- Holds the angle sensor and a limit switch over the knee pivot of a leg exerciser.
- Datum: knee axis; x along the calf, z outward from the mounting boss's top.
- Boss: M6 thread at x 47. The pivot's cam ends at z -1; a pocket in it, 13 mm across and 4.5 mm deep, takes the sensor's nut.
- Potentiometer: outside, M7 bush on the knee axis, locating tab 7.8 mm behind it. Its shaft plugs into the pivot pin.
- Roller switch: underneath, M1.6 screws at (23.9, ±3.25).
- Cap over everything: inside radius 20 round the knee, 11 round x 46, at its rim at z -3, with 2° of draft that narrows it outward; M3 screws at (35, 0) and (-8.5, 10.5).
- Lead clip: M3 at (17, 5.5). Switch wires pass through at (33, -8) in a 4 mm grommet.
- Load: sensor drag and light lead pull only.
- Indoors, 800 a year.

The plate has to keep the potentiometer's body from turning while its shaft follows the knee. One M6 screw into the boss is enough for that small torque. Its 6.6 mm hole leaves 0.3 mm of play all round, so the sensor can centre itself on the pivot pin before the screw is tightened.

I laser cut it from mild steel, 3 mm thick, drill the two 1.25 mm holes for the M1.6 threads, which are too small for the laser in such a plate, and zinc plate it. That thickness gives the M3 screws six turns of thread. The M1.6 screws are 8 mm long and pass through 5.8 mm of switch, so they reach 2.2 mm into the plate, which is six turns too. None of these screws needs a nut in the tight space beneath.

The outline lies 0.6 mm inside the cap's rim. The cap's draft narrows that gap to 0.4 mm at the plate's outer face, which uses all the room there is. A 3 mm hole takes the sensor's locating tab, and a 7.3 mm hole its bush. The plate stays flat: its underside clears the cam by 1 mm, and a bend would gain nothing.

The part in build123d (millimetres):

```python
"""Sensor plate."""

import math
from collections import namedtuple
from build123d import *

SIDES = (-1, 1)  # either side of the x axis
CLEAR = {2: 2.4, 3: 3.4, 4: 4.5, 5: 5.5, 6: 6.6}  # clearance holes of metric screws


def sin(degrees):
    return math.sin(math.radians(degrees))


def cos(degrees):
    return math.cos(math.radians(degrees))


Switch = namedtuple("Switch", "case below pitch hole hinge reach wide terminal_pitch terminal")
KNEE_SWITCH = Switch((12.8, 6.5, 5.8), 1.5, 6.5, 2, (-5.4, 5.3), 10.8, 3.2, 5.08, (1.2, 3.5))
SENSOR_BOSS_X, SENSOR_T, SENSOR_SCREWS, POT_TAB = 47, 3, [(35, 0), (-8.5, 10.5)], 7.8
LEAD_CLIP_SCREW = (17, 5.5)
KNEE_SWITCH_X = 23.9
KNEE_SWITCH_SCREW = 1.6
WIRE_HOLE = (33, -8)
WIRE_HOLE_D = 4
KNEE_SWITCH_SCREWS = [(KNEE_SWITCH_X, s * KNEE_SWITCH.pitch / 2) for s in SIDES]
CAP_R = 22
CAP_TIP_R = 13
CAP_L = 46
CAP_WALL = 2


def egg(inset):
    lean = math.degrees(math.asin((CAP_R - CAP_TIP_R) / CAP_L))
    with BuildSketch() as plan:
        touch = [(x + (r - inset) * sin(lean), (r - inset) * cos(lean)) for x, r in ((0, CAP_R), (CAP_L, CAP_TIP_R))]
        with BuildLine():
            for s in SIDES:
                Line(*[(x, s * y) for x, y in touch])
            for (x, y), end in zip(touch, (inset - CAP_R, CAP_L + CAP_TIP_R - inset)):
                ThreePointArc((x, -y), (end, 0), (x, y))
        make_face()
    return plan.sketch


def sensor_plate_blank():
    with BuildSketch() as blank:
        add(egg(CAP_WALL + 0.6))
        for d, spots in ((7.3, [(0, 0)]), (3, [(-POT_TAB, 0), *SENSOR_SCREWS, LEAD_CLIP_SCREW]), (KNEE_SWITCH_SCREW, KNEE_SWITCH_SCREWS), (WIRE_HOLE_D, [WIRE_HOLE]), (CLEAR[6], [(SENSOR_BOSS_X, 0)])):
            with Locations(*spots):
                Circle(d / 2, mode=Mode.SUBTRACT)
    return blank.sketch


with BuildPart() as plate:
    extrude(sensor_plate_blank(), SENSOR_T)

result = plate.part
```
